The camera of a small quadcopter hangs under the nose and tilts through 90° between two supports. This one is on the right, and the camera's cables leave through it. Quantity: 100,000 a year.

Datum: the tilt axis and the camera's middle plane; "out" is to the right.
- Hollow trunnion 10.35 mm in diameter, ending 18 mm out. The camera's neck, 11.4 mm in diameter, ends 15.3 mm out.
- The nose's flat underside is 11.5 mm above the axis and 1.2 mm thick.
- It has a 1.9 mm hole 19.8 mm out and 0.6 mm behind the axis, reached from above, and an opening from 16.5 to 21.5 mm out and from 2.5 to 8.4 mm behind.
- A flat cable 4.2 mm wide and a three-wire lead pass from the trunnion up through that opening. Their plugs are already on, and go through the opening first.

A knock from ahead puts 10 N on this support, at the axis.

The plugs settle the shape. A closed way would have them threaded through the bore and round a corner, so the cables get a slot 4.6 mm wide that is open toward the camera. They are laid in as the support is pushed onto the trunnion. A 1.2 mm outer wall hides them.

It is moulded in ABS, as a drum 13 mm across with a foot that rises to the nose. The bore tapers from about 10.6 to 10.5 mm, so the trunnion turns freely. The camera's neck limits side play: it is wider than the bore and meets the drum's face after 0.2 mm. A land in the bore, 0.4 mm beyond the trunnion's end, closes the front recess from behind.

The foot is 10.6 mm long. One 1.7 mm tapping screw goes into its front. At the rear a tenon, 4.8 × 1 mm, stands in the nose's opening and stops the support from turning. A push from ahead levers on the foot's rear edge, so the screw belongs in front: it sees 10 × 11.5 / 8.6 = 13 N.

Two slides in the mould form the screw's hole on top and a small round recess in front.

CAD program (CadQuery, mm):

```python
"""Right camera support."""

import math
import cadquery as cq

WALL = 1.2
RIB = 1.0
DRAFT = 1.0
RIB_DRAFT = 0.6
PILOT_D = 1.35  # for 1.7 mm tapping screws
TRAY_PROFILE = [(-82, 32.5), (-47.5, 32.5), (-42.5, 28.7), (0, 28.7)]  # underside of nose and shoulders
TILT_Z = 21
TRUNNION_END = 18
DRUM_R, DRUM_X, DRUM_BORE = 6.5, (15.5, 23), 10.6
SUPPORT_ARM, SUPPORT_SCREW, SUPPORT_WAY = (-1.4, 9.2), (19.8, 0.6), (2.6, 7.2)  # y of the foot; x, y of the screw; y of the cables' notch
SUPPORT_TOP = TRAY_PROFILE[0][1] - TILT_Z
SUPPORT_RECESS = (20.9, 4.5, 2.7)  # x, z, diameter


def lean(height, draft=DRAFT):
    return abs(height) * math.tan(math.radians(draft))


def block(x0, x1, y0, y1, z0, z1):
    return cq.Workplane("XY", origin=(x0, y0, z0)).box(x1 - x0, y1 - y0, z1 - z0, centered=False)


def peg(root, direction, length, d, draft=RIB_DRAFT):
    """A boss or cored hole that has the diameter d at its tip and grows toward its root."""
    cone = cq.Solid.makeCone(d / 2 + lean(length, draft), d / 2, length, cq.Vector(*root), cq.Vector(*direction))
    return cq.Workplane(obj=cone)


def support_room():
    """The trunnion's bore, and the cables' way: it is open toward the camera, so that they are laid in with their plugs on."""
    (inner, outer), (front, back), roof = DRUM_X, SUPPORT_WAY, SUPPORT_TOP - WALL
    start, depth = inner - 0.01, outer - WALL - inner + 0.01
    way = [
        (front, 1.5),
        (DRUM_R - 1.4, 1.5),
        (SUPPORT_ARM[1] - WALL - 0.2, 5.4),
        (SUPPORT_ARM[1] - WALL - 0.2, roof),
        (back, roof),
        (back, SUPPORT_TOP + 0.1),
        (front, SUPPORT_TOP + 0.1),
    ]
    bore = peg((start, 0, 0), (1, 0, 0), depth, DRUM_BORE - 0.1)
    notch = (
        cq.Workplane("YZ", origin=(start, 0, 0))
        .polyline(way)
        .close()
        .offset2D(0.05, "intersection")
        .extrude(depth, taper=RIB_DRAFT)
    )
    return bore, notch


def support_cuts():
    """What the side cores form: the recess in front, and the screw's hole on top."""
    x, z, d = SUPPORT_RECESS
    recess = peg((x, -DRUM_R - 1, z), (0, 1, 0), DRUM_R + 1 - 2.9, d, DRAFT)
    screw = cq.Workplane("XY", origin=(*SUPPORT_SCREW, SUPPORT_TOP - 4.8)).circle(PILOT_D / 2).extrude(5.8)
    return recess, screw


def camera_support():
    inner, outer = DRUM_X
    front, back = SUPPORT_ARM
    side = (
        cq.Sketch()
        .circle(DRUM_R)
        .polygon([
            (front, 0),
            (DRUM_R - 0.2, 0),
            (back, 5),
            (back, SUPPORT_TOP + 2),
            (front, SUPPORT_TOP + 2),
            (front, 0),
        ])
        .clean()
    )
    support = cq.Workplane("YZ", origin=(inner, 0, 0)).placeSketch(side).extrude(outer - inner, taper=DRAFT)

    # bevel on the drum's outer end, clear of the arm
    bevel = (
        cq.Workplane("XY")
        .polyline([
            (outer - 1, DRUM_R + 0.2),
            (outer - 1, DRUM_R + 2),
            (outer + 0.1, DRUM_R + 2),
            (outer + 0.1, DRUM_R - 0.9),
        ])
        .close()
        .revolve(360, (0, 0), (1, 0))
        .cut(block(inner, outer + 1, front, 12, 0, 20))
    )
    support = support.cut(bevel)

    for room in support_room():
        support = support.cut(room)
    support = support.cut(block(0, 30, -12, 12, SUPPORT_TOP, 20))

    # closes the recess from behind
    height = outer - 1 - (TRUNNION_END + 0.4)
    grow = 2 * lean(height, RIB_DRAFT)
    backing = (
        cq.Workplane("ZY", origin=(outer - 1, 0, 0))
        .center((0.5 + DRUM_R) / 2, (-DRUM_R - 0.05) / 2)
        .rect(DRUM_R - 0.5 + grow, DRUM_R - 0.05 + grow)
        .extrude(height, taper=RIB_DRAFT)
        .intersect(cq.Workplane("YZ", origin=(inner, 0, 0)).circle(DRUM_BORE / 2 + 0.2).extrude(outer - inner))
    )
    support = support.union(backing)

    tenon = block(inner + 1.1, outer - 1.6, SUPPORT_WAY[1] + 0.1, SUPPORT_WAY[1] + 0.1 + RIB, SUPPORT_TOP, SUPPORT_TOP + 1.1)
    support = support.union(tenon)

    for core in support_cuts():
        support = support.cut(core)
    return support


result = camera_support().mirror("YZ")
```
